At the tip of a hoist's arm the rope turns from level to straight down over an 84 mm sheave, whose 20 mm pin is held by two side pieces; 400 a year are needed. Measured from the pin's axis, the arm is a box with side faces 100 mm apart that ends 72 mm behind and spans 69 to 189 mm below. Three cross plates are welded between the pieces: a 4 mm rope keeper with its underside 44 mm above, a 6 mm front plate with its inner face 44 mm ahead, from 22 mm below to 28 mm above, and an 8 mm plate whose underside is 54 mm below and which starts 18 mm behind. Each side piece takes 1.1 kN from the pin, aimed down and back at 45°, and one of them must keep the pin from turning.

Flat plate does the whole job: S235, 8 mm thick, laser-cut and tumbled. The pin's pressure is 1.1 kN / (20 × 8) = 7 MPa.

The plate overlaps the arm's side by 120 mm, which gives long welds. Its lower edge stays 3 mm above the arm's underside. From there the outline slopes up and forward to the sheave.

The top edge lies 48 mm above the pin, flush with the keeper's upper face. The front edge, 56 mm ahead, stands 6 mm beyond the front plate and gives its weld a corner to sit in. The three upper corners are rounded to 12 mm.

The pin's hole is cut small and reamed to 20.05 mm through both cheeks after welding, so that the two are in line. A pin ground 0.03 mm larger at one end then grips in one cheek and slides through the other.

CAD program (FreeCAD, mm):

```python
"""Tip cheek."""

import FreeCAD as App
import Part
from FreeCAD import Vector

OUTER_L = 1550
ROPE_Z = 192
PLATE = 8
CHEEK = [(1320, -32), (1452, -32), (1542, 96), (1568, 116), (1568, 182), (1550, 202), (1432, 202), (1327, 85), (1320, 85)]
TIP_PITCH_D = 76
TIP_X, TIP_Z = OUTER_L - TIP_PITCH_D / 2, ROPE_Z - TIP_PITCH_D / 2
TIP_PIN_FIT = 20.05

points = [Vector(x - TIP_X, z - TIP_Z, 0) for x, z in CHEEK]
outline = Part.Face(Part.makePolygon(points + points[:1]))
cheek = outline.extrude(Vector(0, 0, PLATE))
corners = [e for e in cheek.Edges if e.BoundBox.ZLength > PLATE / 2 and e.CenterOfMass.y > 0]
cheek = cheek.makeFillet(12, corners)
cheek = cheek.cut(Part.makeCylinder(TIP_PIN_FIT / 2, PLATE))

result = cheek
Part.show(result)
```
